A three-phase plug signals to a contactor upstream through a small central contact, which carries under 1 A from a core of 1.5 to 2.5 mm². From the shroud's floor it must reach 29 mm forward as a 6 mm round pin, so that it parts before the power pins; it passes a 6.2 mm hole and is stopped by a carrier floor 3 mm back. The pocket behind is 8.2 mm wide and closed by a cover 37.2 mm back, whose 3.5 mm core entry lies 0.75 mm off the axis, and one M3 screw comes in from the other side, 32 mm back. The yearly need is 20,000.

Current is no problem here; the small terminal settles the shape. The pin is turned in one piece from C360 brass and nickel plated.

The shank is 5.95 mm with a 2.5 mm rounded tip. An 8 mm barrel forms the shoulder that keeps the pin from being pulled forward. It runs 34 mm back, most of it solid, to bring the core's entry to the cover.

The core hole is 3.5 mm across and 12 mm deep, which takes the core 7 mm past the screw. On the barrel's axis it would leave 2.25 mm of thread. Set 0.75 mm off, it leaves 3 mm, one full diameter of the M3, and 1.5 mm of wall on the far side. The hole's mouth is chamfered 0.3 mm so that strands don't catch.

CAD program (build123d, mm):

```python
"""Pilot pin."""

from math import radians, tan
from build123d import *

PILOT_L = 29
PHASE_D, EARTH_D, PILOT_D = 8, 10, 6
PIN_UNDER = 0.05  # pins are h11 over their nickel
TIP_R = {PHASE_D: 2.5, EARTH_D: 3, PILOT_D: 2.5}
FLOOR_T = 3
PILOT_BARREL_D = 8
BARREL_Z = -37
PIN_EDGE = 0.3
PILOT_WIRE_D = 3.5
PILOT_WIRE_DEPTH = 12
DRILL_POINT = 118
PILOT_WIRE_X = -0.75
TERMINAL_ZS = (-23.5, -32)
PILOT_M = 3
PILOT_PIN = (PILOT_D, PILOT_L, PILOT_BARREL_D, PILOT_WIRE_D, PILOT_WIRE_X, PILOT_WIRE_DEPTH, PILOT_M, TERMINAL_ZS[1:])


def turned(*points):
    """An outline of (r, z) points, revolved about z."""
    with BuildPart() as body:
        with BuildSketch(Plane.XZ):
            Polygon(*points, align=None)
        revolve(axis=Axis.Z)
    return body.part


def drill_point(d):
    return d / 2 / tan(radians(DRILL_POINT / 2))


def make_pin(d, length, barrel, wire, wire_x, depth, screw, screw_zs):
    r = (d - PIN_UNDER) / 2
    with BuildPart() as pin:
        add(turned((0, length), (r, length), (r, -FLOOR_T), (barrel / 2, -FLOOR_T), (barrel / 2, BARREL_Z), (0, BARREL_Z)))
        fillet(pin.edges().sort_by(Axis.Z)[-1], TIP_R[d])
        chamfer(pin.edges().filter_by(GeomType.CIRCLE).group_by(SortBy.RADIUS)[-1], PIN_EDGE)
        # Wire hole and screw holes
        with Locations((wire_x, 0, BARREL_Z)):
            add(turned((0, 0), (wire / 2 + PIN_EDGE, 0), (wire / 2, PIN_EDGE), (wire / 2, depth), (0, depth + drill_point(wire))), mode=Mode.SUBTRACT)
        with BuildSketch(Plane.YZ.offset(wire_x)):
            with Locations(*[(0, z) for z in screw_zs]):
                Circle(screw / 2)
        extrude(amount=barrel, mode=Mode.SUBTRACT)
    return pin.part


result = make_pin(*PILOT_PIN)
```
